- Protects the lacquered back of a guitar neck from a capo's metal jaw, and helps to stop the capo from slipping.
- Seat on the jaw, measured from the centre of its arc: radius 25 mm, from 45° before the lowest point to 15° past it, then a straight 17.1 mm that rises at 15°.
- The seat is 12 mm wide, with edges rounded 0.7 mm. Its ends are rounded too, 2 mm where the arc starts and 0.9 mm where the straight stops. It slopes down 1.5° to each side of its middle, as casting draft.
- Necks are 42 to 54 mm wide and 20 to 25 mm deep, with varied curves.
- Force: up to 50 N, squeezed and released 20,000 times.
- The gap for the neck is tight: keep under 2 mm of thickness.
- Sweat, skin oil, stage heat. 150,000 a year, fitted by hand.

A strip of even thickness is enough here, because the seat already has the neck's general curve. At 1.5 mm it cushions the metal and stays inside the 2 mm allowed.

EPDM rubber withstands sweat and ageing, though its effect on delicate lacquers needs a test. The strip is pressed to the seat's own curve, so it lies there without springing up at the ends while the glue sets.

It is 9 mm wide on a face of about 10.6 mm, which keeps its long edges off the rounded corners, where they would peel. The draft drops that face 0.12 mm under the long edges, so they must be pressed down while the glue sets. The strip also stops 3 degrees and 1.4 mm short of the seat's two ends. The end roundings begin about 1.9 degrees and 0.9 mm in, so this leaves about 0.5 mm of plain seat beyond each end of the strip. If it stopped only 1.5 degrees and 0.5 mm short, it would overhang the roundings by 0.2 and 0.4 mm, and its end on the straight would stand 0.1 mm off the metal, where it can peel. Over the strip's length of about 41 mm, 50 N is only 0.14 MPa on average. The mould parts along the edge of the glued face, so the flash stays away from the neck.

CAD program (CadQuery, mm):

```python
"""Neck pad, drawn side-on in XY, with its width along Z.

The origin is the jaw's pivot; SADDLE is the centre of the seat's arc.
"""

import math

import cadquery as cq

PAD_W = 9
SADDLE = (27.2, 24.7)
SADDLE_R = 25
SADDLE_RISE = 15
PAD_T, PAD_FROM, PAD_FLAT = 1.5, 42, 15.7  # both ends stop short of the seat's end roundings


def on_saddle(r, angle):
    """Point at radius r about the saddle centre, angle in degrees from straight down."""
    a = math.radians(270 + angle)
    return (SADDLE[0] + r * math.cos(a), SADDLE[1] + r * math.sin(a))


inner_r = SADDLE_R - PAD_T
mid = (SADDLE_RISE - PAD_FROM) / 2

result = (
    cq.Workplane("XY")
    .moveTo(*on_saddle(SADDLE_R, -PAD_FROM))
    .threePointArc(on_saddle(SADDLE_R, mid), on_saddle(SADDLE_R, SADDLE_RISE))
    .polarLine(PAD_FLAT, SADDLE_RISE)
    .polarLine(PAD_T, SADDLE_RISE + 90)
    .lineTo(*on_saddle(inner_r, SADDLE_RISE))
    .threePointArc(on_saddle(inner_r, mid), on_saddle(inner_r, -PAD_FROM))
    .close()
    .extrude(PAD_W / 2, both=True)
)
```
